Four legs carry a 190 kg laboratory machine once it has been rolled into place. Design the upright between a leg's two end plates.

- The plates are level, with 123 mm between them, and are welded to the upright.
- The lower plate is tapped M12 for a levelling foot. The foot's stud can stand 37.5 mm up through the plate, on the leg's axis, and must stay free to turn.
- That axis is 23.8 mm inboard of the frame's two outer faces. A castor swivels beside it about an axis 103 and 110 mm inboard of those faces, and sweeps a radius of 70 mm.
- Worst load: 950 N down, when the machine rocks on two feet, with 200 N sideways at the floor, 172 mm below the upright's top.
- Yearly need: 48.

The foot's stud comes up inside, so the leg must be hollow: a square tube, cut square at both ends, does the whole job. I take 47.6 mm tube with a 3.2 mm wall, sawn to 123 mm. Centred on the foot's axis, its outer faces line up with the frame's, and its inner corner stays outside the castor's sweep.

The load hardly tests it. The sideways push makes 200 × 172 = 34 N m at the top, which is about 4.5 N/mm² in bending; the weight adds under 2 N/mm². A thinner tube would carry this too. The wide section earns its place by giving a long weld round each plate, and the 3.2 mm wall welds easily to thick plate. There are no holes to drill. S235 welds without fuss and is powder coated afterwards.

CAD program (OpenSCAD, mm):

```openscad
// Leg.

$fn = 96;

BASE_Z = 190;
TUBE_WALL = 3.2;
TUBE_R = 4;
CORNER_T = 9.53;
CORNER_Z = BASE_Z - CORNER_T;
LEG = 47.625;
LEG_Z = 40;
LEG_PLATE_T = 9.53;
LEG_CAP_T = 7.94;
LEG_L = CORNER_Z - LEG_Z - LEG_PLATE_T - LEG_CAP_T;
eps = 0.01;

module rounded_rectangle(w, h, r) {
    offset(r = r)
        square([w - 2 * r, h - 2 * r], center = true);
}

// A hollow section whose middle lies on the origin.
module box_tube(length, w, h) {
    difference() {
        linear_extrude(height = length, center = true)
            rounded_rectangle(w, h, TUBE_R);
        linear_extrude(height = length + 2 * eps, center = true)
            rounded_rectangle(w - 2 * TUBE_WALL, h - 2 * TUBE_WALL, TUBE_R - TUBE_WALL);
    }
}

box_tube(LEG_L, LEG, LEG);
```
